Please design the housing for the safety scanner on the stacker's front corner, the left one as you stand before the truck and look at it. It carries the scanner on the leg's side and shields it from knocks; 300 a year.

Datums: the leg's upright outer face, and the scanner's centre and top. The scanner's body is 60 across, 64 along the truck and 63 high, centred 35 out from the leg. It has two M4 threads in its top, 40 apart along the truck. Its round head hangs another 26 below and scans 270°, so nothing may come lower than the body. Two status lamps on its outer side, 2 and 24 behind centre and about 30 down, must stay visible.

Its cable leaves the leg through a 14 mm hole, 20 ahead of centre and 31 down. The truck's width ends 84 out from the leg, whose skin is 6 mm steel. A fitter works from the truck's side.

An upside-down channel does it: the scanner hangs from the top, one flange lies on the leg and the other guards the outside. Laser-cut 3 mm S235 with two folds gives that without a weld.

Outside it is 70 mm wide, which leaves 2 mm beside the scanner and stays well inside the truck's width. The folds have a 3 mm inner radius, though, so without a spacer a square-edged scanner would rest on them, 0.2 mm short of the top. 3 mm S235 shouldn't be folded tighter, so an M4 washer, 0.8 mm thick, goes on each of the scanner's screws, between scanner and top, and keeps the scanner 0.6 mm clear of the folds. With room for the washers the housing is 66.8 mm high, so the flanges end level with the underside of the scanner's body and the head sees freely below. Along the truck it measures 104 mm.

Screws behind the outer flange couldn't be reached from the side. The inner flange therefore runs on 27 mm towards the rear as a tab, with two 5.5 mm holes in the open for M5 screws into the leg's skin.

The top has two 4.5 mm holes for the scanner, the inner flange a 14 mm hole for its cable, and the outer flange two windows, 12 x 22 mm, for the lamps.

The part in CadQuery (millimetres):

```python
"""Left pod: the scanner's housing, drawn where it sits on the truck.

x runs across from the truck's middle, y to the rear from the steering axis, z up from the floor.
The leg's outer face lies at x = -516, the scanner's centre at x = -551, y = -84, and its top at z = 181.
The sizes below are for positive x; the last step mirrors the part to the left."""

import cadquery as cq

SIDES = (-1, 1)  # the two ways from a middle
CLEAR = {3: 3.4, 4: 4.5, 5: 5.5, 6: 6.6, 8: 9, 10: 11, 12: 13.5, 16: 17.5}  # clearance holes; a hole at a screw's own size is tapped
LEG_OUT = 516
POD_OUT, POD_TOP, POD_LOW, POD_Y, POD_T, POD_SCREWS = 586, 184.8, 118, (-119, -15), 3, ((0, 132), (0, 162))  # the top leaves 0.8 over the scanner, for the washers that keep it off the folds
SCANNER_AT, SCANNER_PITCH, SCANNER_LEAD, POD_WINDOWS = (551, -84), 40, (-104, 150), (-60, -82)
LEAD_HOLE = 14


def block(x, y, z):
    """A block between two values of each coordinate."""
    size = [b - a for a, b in (x, y, z)]
    return cq.Workplane("XY", origin=(x[0], y[0], z[0])).box(*size, centered=False)


outside = block((LEG_OUT, POD_OUT), POD_Y, (POD_LOW, POD_TOP)).edges("|Y and >Z").fillet(2 * POD_T)
inside = block((LEG_OUT + POD_T, POD_OUT - POD_T), POD_Y, (POD_LOW, POD_TOP - POD_T)).edges("|Y and >Z").fillet(POD_T)
flange = block((LEG_OUT, LEG_OUT + POD_T), (POD_Y[1], POD_SCREWS[0][0] + 12), (POD_LOW, POD_SCREWS[1][1] + 11))

leg_face = cq.Workplane("YZ", origin=(LEG_OUT, 0, 0))
screws = leg_face.pushPoints(POD_SCREWS).circle(CLEAR[5] / 2).extrude(POD_T)
lead = leg_face.pushPoints([SCANNER_LEAD]).circle(LEAD_HOLE / 2).extrude(POD_T)

# they show the scanner's lamps
windows = (
    cq.Workplane("YZ", origin=(POD_OUT - POD_T, 0, 0))
    .pushPoints([(y, (140 + 162) / 2) for y in POD_WINDOWS])
    .rect(12, 162 - 140)
    .extrude(POD_T)
    .edges("|X")
    .fillet(3)
)

scanner_screws = (
    cq.Workplane("XY", origin=(0, 0, POD_TOP))
    .pushPoints([(SCANNER_AT[0], SCANNER_AT[1] + s * SCANNER_PITCH / 2) for s in SIDES])
    .circle(CLEAR[4] / 2)
    .extrude(-POD_T)
)

pod = outside.cut(inside).union(flange).cut(screws).cut(lead).cut(windows).cut(scanner_screws)

result = pod.mirror("YZ")
```
